Grip decides whether a small rolling toy goes straight or slips, and the tyre provides it. Datum: the wheel's middle plane on its axis.

- The axis runs 12 mm above the floor.
- The hub's rim is 17.0 mm across and 3.5 mm wide. A bead round its middle is 0.6 mm high, 1.6 mm wide at the foot and 1 mm at the top.
- The wheel reaches the floor through a slot 4.5 mm wide, centred on the datum plane. It must not rub there.
- A gear turns 2.2 mm inward of the datum plane.
- One tyre may carry 17 N, and up to 80 mN m at a stall.
- Friction on smooth hard floors should be 0.6 or more, without marking them.
- It goes on by hand and stays on without glue.
- 200,000 a year.

A thermoplastic elastomer of 55 Shore A grips smooth floors and can be injection-moulded in short cycles, with no curing.

The tyre is moulded 24 mm across, for the 12 mm axle height, and 3.5 mm wide. Stretched on the rim, it lifts the axle by about 0.2 mm more. The width leaves 0.5 mm to each side of the slot and about 0.45 mm to the gear. Its outer edges are rounded to 1.2 mm, so a narrow band of about 1.1 mm touches the floor and the wheel can twist there without catching an edge.

The bore is 16.4 mm, so the 17.0 mm rim stretches it by 0.6 / 16.4 = 3.7%. That is easy by hand and keeps it tight. A groove 0.7 mm deep in the bore takes the rim's bead and stops the tyre from creeping sideways. The material is soft enough for the groove to strip off the mould's core. Friction on dusty floors is to be tested.

The part in CadQuery (millimetres):

```python
"""Tyre."""

import cadquery as cq

WHEEL_D = 24
WHEEL_W = 3.5
RIM_D = 17
BEAD_H = 0.6
BEAD_W = 1.4
TYRE_STRETCH = 0.6


def half_section(*points):
    """A polygon of (radius, height) corners, to revolve about Z."""
    return cq.Workplane("XZ").polyline(points).close()


def bead_section(base_r):
    return half_section(
        (base_r - 0.2, -BEAD_W / 2 - 0.2),
        (base_r + BEAD_H, -BEAD_W / 2 + 0.2),
        (base_r + BEAD_H + 0.02, 0),
        (base_r + BEAD_H, BEAD_W / 2 - 0.2),
        (base_r - 0.2, BEAD_W / 2 + 0.2),
    )


bead = bead_section((RIM_D - TYRE_STRETCH) / 2 + 0.1).revolve(360, (0, 0, 0), (0, 1, 0))

tyre = (
    cq.Workplane("XY")
    .cylinder(WHEEL_W, WHEEL_D / 2)
    .edges("%CIRCLE")
    .fillet(1.2)
    .faces(">Z")
    .workplane()
    .hole(RIM_D - TYRE_STRETCH)
    .cut(bead)
)

result = tyre
```
